On each side of a cleaning robot's nose, a swinging arm pushes the bumper out and tells an optical switch when it is hit. Take the pivot as datum, x outward, y rearward: a fixed post 4.6 mm across and 4.3 mm high under a washer. The bumper's inner face is an arc of 159.2 mm radius about (−14, 129.5), and moves 4 mm rearward. A 5 mm coil spring with a 4.2 mm bore acts along x = 15 from a fixed wall at y = 5; it wants 14 mm of length at rest and pushes about 1.5 N, rising to 2.5 N. The switch's beam crosses at (−6, 26) in a slot 4.4 mm wide in y, from 3.3 to 7.7 mm below the post's mid-height; it must be blocked at rest and clear within 1.5 mm of bumper travel. Before the bumper is fitted, a 4 mm post at (4.3, 18) must hold the arm. The right side is a mirror image; 400,000 arms a year.

Acetal suits an arm that swings on a plastic post and slides on the bumper without grease. It is moulded.

The arm is symmetrical about its middle plane and drafted both ways from it. Turned over, it serves the other side, so one mould makes all 400,000. For the same reason the flag reaches 7 mm both up and down: one half enters the switch's slot, the other is idle.

The body is 4 mm thick, which leaves 0.3 mm under the washer, and its 4.9 mm hole runs freely on the post. A nose of 2 mm radius rolls and slides on the bumper's curve while the arm turns about 12° over the full travel. The flag sits 26 mm behind the pivot. After 1.3 mm of bumper travel it has moved nearly 2 mm sideways, enough to clear the beam with its 2.4 mm width.

The spring sits in a notch at y = −9, on a 2.6 mm square spigot that fits its bore. The flag's leg leans on the fixed post until the bumper is on.

CAD program (build123d, mm):

```python
"""Bumper arm. About its pivot and its middle plane, so that the right one is the left one turned over."""

import math
from build123d import *

CUT = Mode.SUBTRACT
DRAFT = 0.6
BUMPER_AT = (0, -4.5)
BUMPER_R = 163
BUMPER_WALL = 3
BUMPER_FOOT = 26
BUMPER_LEAN = 0.032
LEVER_PIVOT = (14, -134)
LEVER_TIP = (36, -157)
LEVER_Z = 50
LEVER_T = 4
LEVER_SPRING_X = 29
LEVER_PAD_Y = -143
FLAG_AT = (8, -108)


def polar(r, angle, at=(0, 0)):
    return at[0] + r * math.cos(math.radians(angle)), at[1] + r * math.sin(math.radians(angle))


def bearing_of(a, b):
    return math.degrees(math.atan2(b[1] - a[1], b[0] - a[0]))


def outline(points, z=0.0, r=0.0):
    """A polygon at height z; a point's third number, or r, rounds its corner."""
    if sum(a[0] * b[1] - a[1] * b[0] for a, b in zip(points, [*points[1:], points[0]])) < 0:
        points = points[::-1]
    spots, corners, edges = [Vector(p[0], p[1], z) for p in points], [], []
    for k, at in enumerate(spots):
        radius = points[k][2] if len(points[k]) > 2 else r
        u, v = (spots[k - 1] - at).normalized(), (spots[(k + 1) % len(spots)] - at).normalized()
        half = math.radians(u.get_angle(v)) / 2
        run = radius / math.tan(half)
        corners.append((at + u * run, at + (u + v).normalized() * (radius / math.sin(half) - radius), at + v * run) if radius else (at,))
    for corner, following in zip(corners, [*corners[1:], corners[0]]):
        if len(corner) > 1:
            edges.append(Edge.make_three_point_arc(*corner))
        edges.append(Edge.make_line(corner[-1], following[0]))
    return Face(Wire(edges))


def corners(x0, x1, y0, y1, grow=0.0):
    return [(x0 - grow, y0 - grow), (x1 + grow, y0 - grow), (x1 + grow, y1 + grow), (x0 - grow, y1 + grow)]


def rect(x0, x1, y0, y1, z=0.0, r=0.0, grow=0.0):
    return outline(corners(x0, x1, y0, y1, grow), z, r)


def centred(w, h, z=0.0, r=0.0, at=(0, 0), grow=0.0):
    return rect(at[0] - w / 2, at[0] + w / 2, at[1] - h / 2, at[1] + h / 2, z, r, grow)


def disc(r, at=(0, 0), z=0.0):
    return Face(Wire.make_circle(r, Plane((at[0], at[1], z))))


def bar(a, b, width, z=0.0):
    """A strip from a to b."""
    way = bearing_of(a, b)
    return outline([polar(width / 2, way + turn, at) for at, turn in ((a, -90), (b, -90), (b, 90), (a, 90))], z)


def belt(circles, z=0.0, grow=0.0):
    """The taut outline round circles ((x, y), r)."""
    circles = [(at, r + grow) for at, r in circles]
    reach = lambda c, a: c[0][0] * math.cos(math.radians(a)) + c[0][1] * math.sin(math.radians(a)) + c[1]
    outer = [max(circles, key=lambda c: reach(c, a + 0.5)) for a in range(360)]
    ring = [c for c, before in zip(outer, [outer[-1], *outer]) if c is not before]
    ways = [bearing_of(a[0], b[0]) - math.degrees(math.acos((a[1] - b[1]) / math.dist(a[0], b[0]))) for a, b in zip(ring, [*ring[1:], ring[0]])]
    point = lambda c, a: (*polar(c[1], a, c[0]), z)
    edges = []
    for k, c in enumerate(ring):
        first, last = ways[k - 1], ways[k - 1] + (ways[k] - ways[k - 1]) % 360
        edges += [Edge.make_three_point_arc(point(c, first), point(c, (first + last) / 2), point(c, last)), Edge.make_line(point(c, last), point(ring[(k + 1) % len(ring)], last))]
    return Face(Wire(edges))


def bumper_r(z):
    return BUMPER_R - (z - BUMPER_FOOT) * BUMPER_LEAN


def lever_tip():
    """The centre of the arm's nose, which rests on the bumper's inner face."""
    return polar(bumper_r(LEVER_Z + LEVER_T / 2) - BUMPER_WALL - 2, bearing_of(BUMPER_AT, LEVER_TIP), BUMPER_AT)


here = lambda x, y: (x - LEVER_PIVOT[0], y - LEVER_PIVOT[1])
tip, pad, flag = here(*lever_tip()), here(LEVER_SPRING_X, LEVER_PAD_Y), here(*FLAG_AT)
with BuildPart() as arm:
    extrude([belt([((0, 0), 4.6), (tip, 2)]), belt([((0, 0), 3), ((0, flag[1]), 1.8)]), bar((0, flag[1]), (flag[0] + 1, flag[1]), 1.4)], LEVER_T / 2, both=True, taper=DRAFT)
    extrude(outline([(pad[0] - 9, pad[1]), (pad[0] + 4, pad[1]), (pad[0] + 4, pad[1] - 2.4), (pad[0] - 9, pad[1] - 2.4)]), 3.6, both=True, taper=DRAFT)
    extrude(centred(2.4, 1.4, at=flag), 7, both=True, taper=DRAFT)  # leaves the switch's beam after 1.3 mm of the bumper's travel
    extrude(rect(pad[0] - 2.9, pad[0] + 2.9, pad[1], pad[1] + 4), LEVER_T, both=True, mode=CUT)
    extrude(rect(pad[0] - 1.3, pad[0] + 1.3, pad[1] - 1, pad[1] + 3), 1.3, both=True)  # spigot of the spring
    extrude(disc(2.45), LEVER_T, both=True, mode=CUT)

result = arm.part
```
